Each suction pad of a glass lifter hangs from its arm by two of these, one at each side. Measure up from the pad plate's top and sideways from the arm's centre line.

The arm is 60 mm wide, its underside 13 mm above the plate. A 12 mm pin crosses it 43 mm up. The pad must be able to rise 10 mm toward the arm, and it hangs on the pin when loaded. The part stands on the steel plate; in line with the pin, a washer of the plate's bolts comes in to 74 mm from the centre line. The other washers lie at least 63 mm along the arm from the pin.

Flat, a pad pulls with 1.23 kN, or twice that if only two of the four pads carry. Upright, it pushes sideways with 0.98 kN, which the arm may pass to one side only. It gets rained on. We need 2,400 a year.

Sideways push decides the shape. If one lug takes 0.98 kN at pin height, 43 mm up, a flat 3 mm plate 66 mm wide would see over 400 MPa at its foot, far beyond S235. Folding both edges outward makes a channel whose 36 mm deep flanges take that bending, from the same 3 mm sheet.

Laser cutting and two bends need no tooling, and mild steel folds and welds easily. Against the rain, the lug is painted once it is welded to the plate. The web stands 0.6 mm off the arm, so the pad moves freely. The flanges end 67 mm from the centre line, clear of the washers, and taper to 18 mm at the top.

A slot 22 mm long and 12.8 mm wide gives the 12 mm pin its 10 mm of travel. Its upper end lies 49 mm up, and with the lug 60 mm high, 11 mm of web remains above it to hang on.

The model, in build123d:

```python
"""Pad lug. A channel that stands on the pad plate, its slotted web beside the arm.

z = 0 is the plate's top; y = 0 is the web's face toward the arm, 30.6 mm from the arm's centre line.
ARM_H and PAD_BACK_H are heights off the glass.
"""

from build123d import *

ARM_H = 78
PIN_D = 12
PAD_BACK_H = 30
PAD_PLATE_T = 5
PAD_PLATE_FACE = PAD_BACK_H + PAD_PLATE_T
LUG_W, LUG_HIGH, LUG_T, LUG_FOOT, LUG_TOP = 66, 60, 3, 36, 18
LUG_SLOT_W, FLOAT = 12.8, 10
LUG_SLOT_AT = ARM_H - PAD_PLATE_FACE - FLOAT / 2


def bent_section(plane, middle, t, r):
    """Sheet of thickness t along its middle line, bent with the inside radius r."""
    with BuildSketch(plane) as section:
        with BuildLine():
            FilletPolyline(*middle, radius=r + t / 2)
        trace(line_width=t)
    return section.sketch


x, y = (LUG_W - LUG_T) / 2, LUG_T / 2
with BuildPart() as lug:
    extrude(bent_section(Plane.XY, [(-x, LUG_FOOT), (-x, y), (x, y), (x, LUG_FOOT)], LUG_T, LUG_T), LUG_HIGH, dir=(0, 0, 1))
    with BuildSketch(Plane.YZ):
        Polygon((LUG_FOOT, 2 * LUG_T), (LUG_FOOT, LUG_HIGH), (LUG_TOP, LUG_HIGH), align=None)
    extrude(amount=LUG_W, both=True, mode=Mode.SUBTRACT)
    with BuildSketch(Plane.XZ):
        with Locations((0, LUG_SLOT_AT)):
            SlotOverall(PIN_D + FLOAT, LUG_SLOT_W, rotation=90)
    extrude(amount=-LUG_T, mode=Mode.SUBTRACT)

result = lug.part
```
